Two of these plates lie side by side, 21 mm from centre to centre, as the bonnet of a toy racing car. Each one needs to do the following, measured from its own centre with x across the car:

- sit on two beams whose pegs come up at (±7, ±7) under the front plate and at (±7, 0) under the rear one;
- take a bracket's peg from above, at (0, 0) in the front plate and (0, −7) in the rear;
- finish level with a seat piece whose top is 4.6 mm above the beams;
- stay between two side strips 63 mm apart.

Pegs are 3.3 mm long, with a 4.2 mm stem and 4.48 mm over their gripping pads. Children will also use the plate anywhere else on the kit's 7 mm grid, either way up. The only load is a hand pressing or pulling. Yearly need: 40,000.

The seat piece fixes the thickness at 4.6 mm, which holds a 3.3 mm peg from either face, though not two in one hole. Three rows of seven holes cover every peg and make the plate 48.9 × 20.9 mm. That is 0.1 mm under full pitch each way, so two plates fit side by side without forcing.

It is moulded in ABS. All 21 holes are 4.4 mm, so the pads grip by 0.08 mm, and both mouths have a 0.4 mm countersink to lead a peg in whichever way up the plate lies.

Between four holes the plastic would be 5.5 mm across the diagonal, against 2.6 mm between neighbours. A 1.9 mm diamond core there leaves walls of 1.8 mm, so the plate cools evenly. The mould parts in the middle plane. Each half is only 2.3 mm deep and releases without draft. Small notches mark each pitch along the edges.

The part in build123d (millimetres):

```python
"""Plate 3x7."""

from functools import cache
from build123d import *

PITCH = 7
HOLE = 4.4  # takes a peg tight and a shaft free
HOLE_MOUTH = 0.4  # countersink at 45 degrees: leads a peg in, and seats a joining pin's collar
MARGIN = 4.7  # from a block's last hole to its edge
THIN = 2 * PITCH - 2 * MARGIN  # a thin plate and two margins make two pitches
THIN_GAP = 0.1  # between thin plates that lie side by side
THIN_CORNER = 2.6
DIAMOND = 1.9  # cores between the holes of a thin plate
NOTCH = 0.6  # marks each pitch on a thin plate's edge


def row(count):
    return [(i - (count - 1) / 2) * PITCH for i in range(count)]


def grid(nx, ny):
    return [(x, y) for x in row(nx) for y in row(ny)]


def turned(profile):
    """A body of revolution about z from its (radius, z) outline."""
    with BuildPart() as body:
        with BuildSketch(Plane.XZ):
            Polygon(*profile, align=None)
        revolve(axis=Axis.Z)
    return body.part


@cache
def through_hole(diameter, thickness):
    """Countersunk at both mouths."""
    r, face = diameter / 2, thickness / 2
    return turned([(0, -face), (r + HOLE_MOUTH, -face), (r, HOLE_MOUTH - face), (r, face - HOLE_MOUTH), (r + HOLE_MOUTH, face), (0, face)]).solid()


def diamonds(nx, ny):
    with BuildSketch() as cores, GridLocations(PITCH, PITCH, nx - 1, ny - 1):
        Rectangle(DIAMOND, DIAMOND, rotation=45)
    return cores.sketch


def thin_plate(nx, ny):
    """About its middle plane; each half is low enough to leave the mould without draft."""
    length, width = nx * PITCH - THIN_GAP, ny * PITCH - THIN_GAP
    holes = [through_hole(HOLE, THIN).moved(Pos(x, y)) for x, y in grid(nx, ny)]
    with BuildPart() as plate:
        with BuildSketch(Plane.XY.offset(-THIN / 2)):
            RectangleRounded(length, width, THIN_CORNER)
            with Locations(*[(x, side * width / 2) for x in row(nx - 1) for side in (1, -1)], *[(side * length / 2, y) for y in row(ny - 1) for side in (1, -1)]):
                RegularPolygon(NOTCH, 4, mode=Mode.SUBTRACT)
            if ny > 1:
                add(diamonds(nx, ny), mode=Mode.SUBTRACT)
        extrude(amount=THIN, clean=False)
        add(holes, mode=Mode.SUBTRACT, clean=False)
    return plate.part


PLATES = {"strip 5": (5, 1), "strip 9": (9, 1), "strip 11": (11, 1), "strip 13": (13, 1), "plate 2x7": (7, 2), "plate 3x5": (5, 3),
          "plate 3x7": (7, 3), "plate 3x9": (9, 3), "plate 3x11": (11, 3), "plate 5x11": (11, 5), "plate 11x11": (11, 11)}

result = thin_plate(*PLATES['plate 3x7'])
```
